The upper hinge of a fryer's door needs an anchor on the cabinet's left post, which is 19 mm wide, has a 14 mm deep inner face and an outside corner radius of 2 mm. A 4 mm arm is welded onto the anchor's top edge, 558 mm above the base, and holds the door's pin 7 mm in from the post's outer side and 20 mm ahead of its front; the 4 kg door, whose centre is 190 mm from the pin, pulls there with about 14 N in whatever direction it stands. As the door turns, its rear corner comes within 2.5 mm of the post's front, 7 mm in. The post's inner face has pilot holes for 4.2 mm screws 8 mm back, 14 and 34 mm below the arm; 2,000 a year, in a greasy, damp place.

The 2.5 mm left by the swinging door settles the thickness. Sheet of 1.5 mm on the post's front leaves 1.0 mm; 3 mm would be struck by the door.

I fold one strip of stainless 430 into an angle that wraps the post's front and inner face. The screws sit only on the inner face, where the door can't meet their heads. They carry a forward pull in shear. It comes in at the top edge, above them both, so the upper one takes up to 14 × 34 / 20 = 24 N and the lower one 10 N the other way, little for 4.2 mm screws. The front leg lies on the post so that an outward pull can't turn the angle about them; against an inward pull the rear of the inner leg bears on the post.

The angle is 44 mm high, enough for both screws with 10 mm below the lower one. Its inside radius of 1.5 mm is smaller than the post's 2 mm corner, so both legs seat flat. The top edge stays straight and square for the arm's weld. It is laser-cut, bent once and tumbled to take off the burrs.

The part in CadQuery (millimetres):

```python
"""Top hinge. It wraps the left post; z = 0 is its upper edge."""

import cadquery as cq

TT = 1.5
FLANGE = 16
POST = 19
RETURN_SCREW = 8
CLEAR_D = 5
SIDE_H = 742
PANEL_H = 180
HINGE_T = 4
TOP_HINGE_Z, TOP_HINGE_H, TOP_HINGE_SCREWS = SIDE_H - PANEL_H - HINGE_T, 44, (524, 544)

hinge = (
    cq.Workplane("XY")
    .polyline([
        (3, -TT),
        (POST + TT, -TT),
        (POST + TT, FLANGE),
        (POST, FLANGE),
        (POST, 0),
        (3, 0),
    ])
    .close()
    .extrude(-TOP_HINGE_H)
)

# The bend: inside radius TT, outside radius 2 * TT
hinge = hinge.edges(cq.selectors.NearestToPointSelector((POST, 0, -TOP_HINGE_H / 2))).fillet(TT)
hinge = hinge.edges(cq.selectors.NearestToPointSelector((POST + TT, -TT, -TOP_HINGE_H / 2))).fillet(2 * TT)

screws = (
    cq.Workplane("YZ", origin=(POST, 0, 0))
    .pushPoints([(RETURN_SCREW, z - TOP_HINGE_Z) for z in TOP_HINGE_SCREWS])
    .circle(CLEAR_D / 2)
    .extrude(2, both=True)
)

result = hinge.cut(screws)
```
